- The turning half of an outrunner motor: joins bearings, magnet ring and propeller. 55 N m, 3,000 rpm, 750 N thrust.
- Heights are from the motor's mounting plane, on its axis.
- Two bearings, 55 mm outside and 13 mm wide, at 30 to 43 and 63 to 76 mm; their outer rings turn.
- Magnet ring, 1.65 kg: a 212 mm seat from 63 to 71 mm, with eight radial M3 screws at 67 mm.
- Propeller: face at 88 mm, six M8 screws on an 80 mm circle. Its clamp has a 54.9 mm spigot that reaches 2.5 mm below that face.
- Fixed windings, 200 mm across, end at 60 mm and need cooling air.
- Four M6 screws on a 126 mm circle at 20 mm must be reachable with the motor complete.
- 32 a year, used outdoors.

Everything here must run true to one axis, so I turn it from 6061 bar, then mill the windows and drill the rim in a jig.

The hub is 66 mm outside, with bearing seats of 54.96 mm that grip the outer rings. A 49 mm step between them gives each bearing a shoulder. The upper seat runs on to the propeller's face, so the same bore centres the clamp's spigot.

Thrust goes from propeller to hub to bearings; the spokes carry only the ring and its torque, about 35 N each at the rim. Sixteen spokes 5 mm wide are enough. They are 8 mm deep at the rim and deepen toward the hub. The windows between them let air through and are nearly 20 mm wide at the M6 circle, so a 10 mm screw head passes. The underside at 63 mm clears the windings by 3 mm. The M8 threads go through 25 mm of metal.

CAD program (build123d, mm):

```python
"""Motor bell."""

import math
from build123d import *

MOTOR_D, RING_Z = 220, (24, 71)
BEARING_D = 55
BEARING_W = 13
BEARING_Z, BEARING_SEAT = (30, 63), BEARING_D - 0.04  # P7 seats, which still grip when the bell is warm
BELL_D, BELL_Z, BELL_HUB, BELL_STEP, BELL_CROWN, PROP_SEAT_D, PROP_SEAT_Z = 212, 63, 66, 49, 82, 96, 88
SPOKES, SPOKE_W, SPOKE_SPAN, SPOKE_R = 16, 5, (50, 98), 4.5
RING_SCREWS, RING_SCREW_Z = 8, 67
PROP_SCREWS = 6
PROP_CIRCLE = 80
UP = (0, 0, 1)
CUT = Mode.SUBTRACT


def polar(d, count, z=0, start=0):
    return [(d / 2 * math.cos(a), d / 2 * math.sin(a), z) for a in (math.radians(start + 360 * k / count) for k in range(count))]


def rods(d, spots, way, length, mode=Mode.ADD):
    with Locations(*[Plane(spot, z_dir=way).location for spot in spots]):
        Cylinder(d / 2, length, align=(Align.CENTER, Align.CENTER, Align.MIN), mode=mode)


def holes(d, spots, way, depth):
    rods(d, spots, way, depth, CUT)


def outline(plane, corners):
    """A polygon; a third number rounds that corner."""
    with BuildSketch() as sketch:
        Polygon(*[c[:2] for c in corners], align=None)
        for x, y, r in (c for c in corners if len(c) > 2):
            fillet(sketch.vertices().sort_by_distance((x, y, 0))[0], r)
    return plane * sketch.sketch


def prism(sketch, way, length, mode=Mode.ADD):
    extrude(sketch, amount=length, dir=way, mode=mode)


def turned(profile, axis=Axis.Z, mode=Mode.ADD):
    """Revolves (radius, height) corners about z, or (x, radius) corners about x."""
    revolve(outline(Plane.XZ, profile), axis, mode=mode)


BELL_PROFILE = [(BEARING_D / 2 + 0.5, BEARING_Z[0]), (BELL_HUB / 2 - 0.5, BEARING_Z[0]), (BELL_HUB / 2, BEARING_Z[0] + 0.5), (BELL_HUB / 2, BELL_Z), (BELL_D / 2 - 0.58, BELL_Z), (BELL_D / 2 - 0.08, BELL_Z + 0.5), (BELL_D / 2 - 0.08, RING_Z[1]),
                (SPOKE_SPAN[1] + 2, RING_Z[1]), (PROP_SEAT_D / 2, BELL_CROWN), (PROP_SEAT_D / 2, PROP_SEAT_Z), (BEARING_D / 2 + 0.5, PROP_SEAT_Z), (BEARING_SEAT / 2, PROP_SEAT_Z - 0.5), (BEARING_SEAT / 2, BEARING_Z[1]),
                (BELL_STEP / 2, BEARING_Z[1]), (BELL_STEP / 2, BEARING_Z[0] + BEARING_W), (BEARING_SEAT / 2, BEARING_Z[0] + BEARING_W), (BEARING_SEAT / 2, BEARING_Z[0] + 0.5)]


def ring_screws():
    """Place of each on the ring's outside, and the way in."""
    return [(p, (-2 * p[0] / MOTOR_D, -2 * p[1] / MOTOR_D, 0)) for p in polar(MOTOR_D, RING_SCREWS, RING_SCREW_Z)]


with BuildSketch(Plane.XY.offset(BELL_Z)) as windows:
    Circle(SPOKE_SPAN[1])
    Circle(SPOKE_SPAN[0], mode=CUT)
    with PolarLocations(BELL_D / 4, SPOKES, 180 / SPOKES):
        Rectangle(BELL_D / 2, SPOKE_W, mode=CUT)
    fillet(windows.vertices(), SPOKE_R)
with BuildPart() as bell:
    turned(BELL_PROFILE)
    prism(windows.sketch, UP, PROP_SEAT_Z, CUT)
    holes(8, polar(PROP_CIRCLE, PROP_SCREWS, BELL_Z), UP, PROP_SEAT_Z)
    for spot, inward in ring_screws():
        holes(3, [spot], inward, 16)

result = bell.part
```
